Two screened motor cables, 9 mm thick, must be led down the rear right of a wafer dryer, away from its signal wiring. The first arrives 1,120 mm above the floor and the second at about 575 mm; both go on below 450 mm, and need ties every 125 mm on the way. Their carrier is screwed to the front of two level frame tubes by one M5 screw each, 411 and 912 mm above the floor, between a pipe clip that ends 22 mm left of the screw line and a frame post 50 mm to its right; it feels only the cables' weight and an occasional tug of 10 N, stands in the cabinet's air at up to 45 °C, and is needed 150 times a year.

Two light cables need no folded channel. A flat strip of 304 stainless steel, 40 × 2 mm and 725 mm long, needs only deburring after the laser, slots included, so that its edges cut neither ties nor cables.

A 10 N tug at the top tie, 163 mm above the upper screw, bends it about 11 mm: 10 × 163² × (500 + 163) / (3 × 193,000 × 26.7). Hanging cables can follow that.

The 40 mm width reaches 20 mm to each side of the screws and so clears the pipe clip by 2 mm. Two lanes, 22 mm apart, leave 13 mm between the cables for the ties.

Each tie passes through two 3 × 6 mm slots, round the 4 mm web between them. The first cable has six ties, from 1,075 to 450 mm above the floor, and the second has two, at 575 and 450 mm. The strip ends at 1,120 mm, where the first cable arrives. Two 5.5 mm holes take the M5 screws.

CAD program (build123d, mm):

```python
"""Cable spine, drawn lying flat: x = 0 is the screw line, y the height above the floor, and z = 0 the back, which lies on the frame tubes."""

import math
from build123d import *

KNEE_Z = 440
TILT, BAY = 10, 508  # lean of the front, and the pitch of the chambers along it
DISPLAY_Z = (1610, 1494)
CLEAR = {3: 3.4, 4: 4.5, 5: 5.5, 6: 6.6, 8: 9}
TUBE = 25
AXIS_X, AXIS_UP = 5, 334
DECK_DROP = 284
TRAY_T = 21
STRAP_DROP = 40
TIE_SLOT = (3, 6)
TIE_WEB = 4
DUCT_T = 1.5
SIGNAL_LANES, POWER_LANES = (-11, -28), (28, 11)  # lanes of the dryer's other wiring, which has a carrier of its own; they don't shape this strip
TIE_OVER_DECK, TIE_UNDER_CASE, TIE_BOTTOM = (-35, 90, 215, 340), 80, (275, 365)  # rows of ties: from each chamber's deck, below the middle of each display, and above the floor
SPINE_W = 40
SPINE_T = 2
SPINE_Z = (395, 1120)
MOTOR_LANES = (11, -11)
Y = Vector(0, 1, 0)
Z = Vector(0, 0, 1)
SLOPE = Pos(0, 0, KNEE_Z) * Rot(90 - TILT, 0, 0)
UNITS = [SLOPE * Pos(AXIS_X, AXIS_UP + up) for up in (BAY, 0)]  # upper, lower
DECKS = [Pos(unit.position - Z * DECK_DROP) for unit in UNITS]
DECK_Z = [deck.position.Z for deck in DECKS]
RAIL_Z = [z - TRAY_T - TUBE / 2 for z in DECK_Z]
STRAP_Z = [z - STRAP_DROP for z in RAIL_Z]
ON_BASE = (Align.CENTER, Align.CENTER, Align.MIN)
CUT = Mode.SUBTRACT


def boss(points, along, diameter, length, mode=Mode.ADD):
    with Locations(*[Plane(Vector(p), z_dir=along) for p in points]):
        Cylinder(diameter / 2, length, align=ON_BASE, mode=mode)


def drill(points, along, diameter, depth):
    boss(points, along, diameter, depth, CUT)


def outline(points):
    """A face through corners (x, y) or (x, y, radius)."""
    face = Face(Wire.make_polygon([p[:2] for p in points]))
    for x, y, *radius in points:
        if radius:
            face = face.fillet_2d(radius[0], [face.vertices().sort_by_distance((x, y, 0))[0]])
    return face


def oblong(x, y, width, length, *radius):
    return outline([(x + sx * width / 2, y + sy * length / 2, *radius) for sx, sy in ((-1, -1), (1, -1), (1, 1), (-1, 1))])


def spanning(x, y, radius):
    """The sizes of an oblong between two values of each axis."""
    return sum(x) / 2, sum(y) / 2, abs(x[1] - x[0]), abs(y[1] - y[0]), radius


def prism(face, start, end, plane=Plane.XY, mode=Mode.ADD):
    """A sketch on a plane, extruded between two distances from it."""
    extrude(plane.offset(start) * face, abs(end - start), dir=plane.z_dir * math.copysign(1, end - start), mode=mode)


def lying(at, along, off):
    """A place on a face where wires lie: y runs along them, z points off the face."""
    return Location(Plane(Vector(at), x_dir=along.cross(off), z_dir=off))


def tie_slots(places, thickness, web=TIE_WEB):
    for place in places:
        for s in (-1, 1):
            prism(oblong(s * (web + TIE_SLOT[0]) / 2, 0, *TIE_SLOT, 1), 0, -thickness, Plane(place), CUT)


TIE_ROWS = sorted([*TIE_BOTTOM, *[round(z + over) for z in DECK_Z for over in TIE_OVER_DECK], *[z - TIE_UNDER_CASE for z in DISPLAY_Z]], reverse=True)
SIGNAL_TIES, POWER_TIES, MOTOR_TIES = ([{z: lying((x, z, t), Y, Z) for z in rows} for x, rows in zip(lanes, both)] for lanes, t, *both in (
    (SIGNAL_LANES, DUCT_T, TIE_ROWS, TIE_ROWS[1:]), (POWER_LANES, DUCT_T, TIE_ROWS[:-1], TIE_ROWS[1:-2]), (MOTOR_LANES, SPINE_T, TIE_ROWS[4:-2], TIE_ROWS[8:-2])))
SPINE_SCREWS = [(0, z) for z in STRAP_Z]

with BuildPart() as p:
    prism(oblong(*spanning((-SPINE_W / 2, SPINE_W / 2), SPINE_Z, 4)), 0, SPINE_T)
    drill(SPINE_SCREWS, Z, CLEAR[5], SPINE_T)
    tie_slots([place for lane in MOTOR_TIES for place in lane.values()], SPINE_T)

result = p.part
```
